Design the foot that holds a camera mast on the deck of a small vehicle. Everything is centred on the mast's axis; angles are from straight ahead. The mast is a steel tube of 50 mm with a 1.5 mm wall, welded on top of the foot. Six gussets, 2.3 mm thick, brace it at 0°, 60° and so on, and reach out to a radius of 50 mm. The deck has six M6 threads on an 82 mm circle, the first at 30°. The screws have 11 mm washers. A round connector, 28 mm across and 12 mm high, stands on the deck inside the mast, with cables going up. The joint to the deck is sealed by a flat gasket, which is cut to the same outline as the foot, with all its openings. Water that collects inside the mast must get out. Someone may push the mast's top sideways with 200 N, 511 mm above the foot. We need 120 a year, one for each vehicle.

A push of 200 N at 511 mm is 102 Nm. Taken about the middle, the most loaded of six screws on 82 mm sees about 830 N, 16 mm outside the tube. 26 mm of the tube's edge belong to each screw, but the drain slot, which is open to the rim, takes 8 mm of that from the screw at 210°: its own 4 mm and the 4 mm beyond it. Over the 18 mm left there, 4.8 mm of steel then bears 195 MPa, even without help from the gussets; S235 yields at 235 MPa.

A flat laser-cut disc in S235 is enough, since tube and gussets are welded to it. It is 102 mm across, so each gusset's end has plate under it. The 6.6 mm holes lie midway between gussets, where a key reaches the screws.

The 42 mm bore clears the connector by 7 mm all round, and leaves a ledge under the full thickness of the tube's wall. A 4 mm slot runs from the bore to the rim at 194°, between a gusset and a screw, and lets water out onto the deck.

The part in build123d (millimetres):

```python
"""Mast foot."""

import math
from build123d import *

def sin(degrees):
    return math.sin(math.radians(degrees))


def cos(degrees):
    return math.cos(math.radians(degrees))


def circle(diameter, count, start=0):
    return [(diameter / 2 * cos(start + 360 * k / count), diameter / 2 * sin(start + 360 * k / count)) for k in range(count)]


PLATE = 4.76
CLEAR = {3: 3.4, 4: 4.5, 5: 5.5, 6: 6.6, 8: 9, 10: 11, 12: 13, 16: 17, 20: 21}
MAST_D = 50
FOOT_D = 102
FOOT_HOLES = circle(82, 6, 30)
FOOT_BORE = MAST_D - 8
DRAIN_D = 4
DRAIN_TURN = 194


def holes(points, diameter):
    with Locations(*points):
        Circle(diameter / 2, mode=Mode.SUBTRACT)


thickness = PLATE

with BuildPart() as part:
    with BuildSketch():
        Circle(FOOT_D / 2)
        Circle(FOOT_BORE / 2, mode=Mode.SUBTRACT)
        holes(FOOT_HOLES, CLEAR[6])
        Rectangle(FOOT_D, DRAIN_D, rotation=DRAIN_TURN, align=(Align.MIN, Align.CENTER), mode=Mode.SUBTRACT)
    extrude(amount=thickness)

result = part.part
```
